Two of these close a camera head's barrel and carry its tilt shaft; one design serves both sides. z runs inward from the cover's inner face.
- Barrel: 166 outside, 142 bore, end at z = −6; six M4 threads on a 153 circle from 30°; O-ring in the mouth's chamfer.
- Shaft 20; bearing 20 x 42 x 12, inner end at z = 9; seal 20 x 35 x 7, fitted from outside. A 27 fitting sleeve must first reach the bearing.
- Worm block (x, y): M4 at (−25, 48), (−5, 61), (6, 61); pins: 4 at (17, 59), 5 at (−17, 58). Board: M3 at (±30, −52), (±30, −20).
- A 4 mm pin turns with the shaft at radius 23, central on −x, tip at z = −8. It must stop 92° either way, against 8 N m.
- Pods turn beyond z = −13.
- Rain; 200 a year.

Nearly every feature is round and shares the shaft's axis, so I turn the cover from a 6061 disc. A 6 mm flange lies flush with the barrel, and a 6 mm pilot of 141.9 centres it.

Together they make 12 mm. The threaded and reamed holes for drive and board end within about 10, so none lets rain in. On the side without a drive they stay empty, which is cheaper than a second design.

A 52 mm boss rises to z = 9 and takes the bearing in a tight bore. Between bearing and seal stays a 1.5 mm shoulder, bored 30, so that the fitting sleeve passes.

The stop needs no extra piece: a curved track, 4.6 wide and 4.5 deep, is milled in the outer face, and its ends catch the pin. Against 8 N m the pin presses with 350 N on 4 by 4 mm, 22 MPa.

CAD program (build123d, mm):

```python
"""Side cover."""

import math
from functools import cache
from build123d import *

UP = (0, 0, 1)
DOWN = (0, 0, -1)
SIDES = (1, -1)  # left, right


def facing(at, way, across=None):
    """The place at a point, with its z along way and its x along across."""
    return Location(Plane(at, x_dir=across, z_dir=way))


def polar(r, angle):
    return r * math.cos(math.radians(angle)), r * math.sin(math.radians(angle))


def circle_of(r, z, angles, way=UP):
    """Places on a bolt circle."""
    return [facing((*polar(r, a), z), way) for a in angles]


LEAD_IN = 0.5
PITCH = {1.6: 0.35, 2.5: 0.45, 3: 0.5, 4: 0.7, 5: 0.8, 6: 1, 8: 1.25, 10: 1.5, 12: 1.75}  # ISO 261
CLEAR = {1.6: 1.8, 2.5: 2.9, 3: 3.4, 4: 4.5, 5: 5.5, 6: 6.6, 8: 9, 10: 11}  # ISO 273
SUNK_HEAD = 2.24  # ISO 10642, times the thread
TILT_BEARING = (20, 42, 12)
SEAT = 0.008  # k5 and N7 bearing seats are this tight
SEAL_W = 7  # DIN 3760
DOWEL, PIN_PRESS = 4, 0.02  # holes for pressed pins are reamed so much under
BARREL_D = 166
BARREL_MOUTH = 142
COVER_T, COVER_PILOT, COVER_BOSS = 6, 6, 52
SIDE_SCREWS = circle_of(76.5, -COVER_PILOT - COVER_T, range(30, 360, 60), DOWN)
TILT_STOP = 92
STOP_PIN_R = 23
STOP_TRACK = (4.6, 4.5)
GEAR_SHOULDER = 9
BLOCK_H = 39
BLOCK_SCREWS = [Pos(x, y, BLOCK_H) for x, y in ((-25, 48), (-5, 61), (6, 61))]
PIVOT_AT = Pos(17, 59)
ECCENTRIC_AT = Pos(-17, 58)
PIN_DEEP = 6
ECCENTRIC_SEAT = 5
AXIS_BOARD_AT = Pos(0, -36, 50)
AXIS_BOARD_HOLES = [(i * 30, j * 16) for i in SIDES for j in SIDES]
AXIS_STANDOFFS = [Pos(x, y + AXIS_BOARD_AT.position.Y) for x, y in AXIS_BOARD_HOLES]


def chamfered(corners):
    """The corners of an outline; a third number breaks that corner by so much."""
    points = []
    for before, corner, after in zip(corners[-1:] + corners[:-1], corners, corners[1:] + corners[:1]):
        here = Vector(*corner[:2])
        cuts = [here + (Vector(*p[:2]) - here).normalized() * corner[2] for p in (before, after)] if len(corner) > 2 else [here]
        points += [(p.X, p.Y) for p in cuts]
    return points


def outline(corners, plane=Plane.XY):
    with BuildSketch(plane) as sketch:
        with BuildLine():
            Polyline(*chamfered(list(corners)), close=True)
        make_face()
    return sketch.sketch


def half_section(corners):
    """The sketch of a turned piece, from corners (r, z)."""
    return outline(corners, Plane.XZ)


@cache
def tapped(d, deep):
    """A blind tapped hole: the thread, three more pitches of core hole, and the drill's point."""
    core, floor = round(d - PITCH[d], 1) / 2, deep + 3 * PITCH[d]
    with BuildPart() as hole:
        revolve(half_section([(0, 1), (d / 2, 1), (d / 2, -deep), (core, -deep), (core, -floor), (0, -floor - 0.6 * core)]), Axis.Z)
    return hole.part


@cache
def pin_hole(d, deep, under=PIN_PRESS):
    """A blind reamed hole for a pin, with the drill's point."""
    r, floor = (d - under) / 2, deep + 2
    with BuildPart() as hole:
        revolve(half_section([(0, 1), (r, 1), (r, -floor), (0, -floor - 0.6 * r)]), Axis.Z)
    return hole.part


@cache
def countersunk(d, deep):
    """The seat of a countersunk screw, with its clearance hole."""
    head, hole = SUNK_HEAD * d / 2, CLEAR[d] / 2
    with BuildPart() as seat:
        revolve(half_section([(0, 0.6), (head + 0.6, 0.6), (hole, hole - head), (hole, -deep), (0, -deep)]), Axis.Z)
    return seat.part


COVER_FACE, TILT_SEAL_D, TILT_SEAT_Z = -COVER_PILOT - COVER_T, 35, GEAR_SHOULDER - TILT_BEARING[2]
TILT_BORE = TILT_BEARING[1] / 2 - SEAT
TILT_SEAL_Z, ANVIL_WAY = COVER_FACE + LEAD_IN, 30  # the seal goes in from outside, under the pod's hub; until then a sleeve reaches the bearing's inner ring
COVER_PROFILE = [
    (TILT_SEAL_D / 2, COVER_FACE, 1), (BARREL_D / 2, COVER_FACE, 1), (BARREL_D / 2, -COVER_PILOT), (BARREL_MOUTH / 2 - 0.05, -COVER_PILOT), (BARREL_MOUTH / 2 - 0.05, 0, 1), (COVER_BOSS / 2, 0),
    (COVER_BOSS / 2, GEAR_SHOULDER, LEAD_IN), (TILT_BORE, GEAR_SHOULDER, LEAD_IN), (TILT_BORE, TILT_SEAT_Z), (ANVIL_WAY / 2, TILT_SEAT_Z),
    (ANVIL_WAY / 2, TILT_SEAL_Z + SEAL_W), (TILT_SEAL_D / 2, TILT_SEAL_Z + SEAL_W),
]
TRACK_HALF = TILT_STOP - math.degrees((STOP_TRACK[0] - DOWEL) / 2 / STOP_PIN_R)

with BuildPart() as cover:
    revolve(half_section(COVER_PROFILE), Axis.Z)
    with Locations(*SIDE_SCREWS):
        add(countersunk(4, COVER_T), mode=Mode.SUBTRACT)
    for d, places in ((4, BLOCK_SCREWS), (3, AXIS_STANDOFFS)):
        with Locations(*[Pos(at.position.X, at.position.Y) for at in places]):
            add(tapped(d, 7), mode=Mode.SUBTRACT)
    with Locations(PIVOT_AT):
        add(pin_hole(DOWEL, PIN_DEEP), mode=Mode.SUBTRACT)
    with Locations(ECCENTRIC_AT):
        add(pin_hole(ECCENTRIC_SEAT, PIN_DEEP, 0), mode=Mode.SUBTRACT)
    with BuildSketch(Plane.XY.offset(COVER_FACE)):  # its ends stop the tilt
        with BuildLine(mode=Mode.PRIVATE):
            track = CenterArc((0, 0), STOP_PIN_R, 180 - TRACK_HALF, 2 * TRACK_HALF)
        SlotArc(track, STOP_TRACK[0])
    extrude(amount=STOP_TRACK[1], mode=Mode.SUBTRACT)

result = cover.part
```
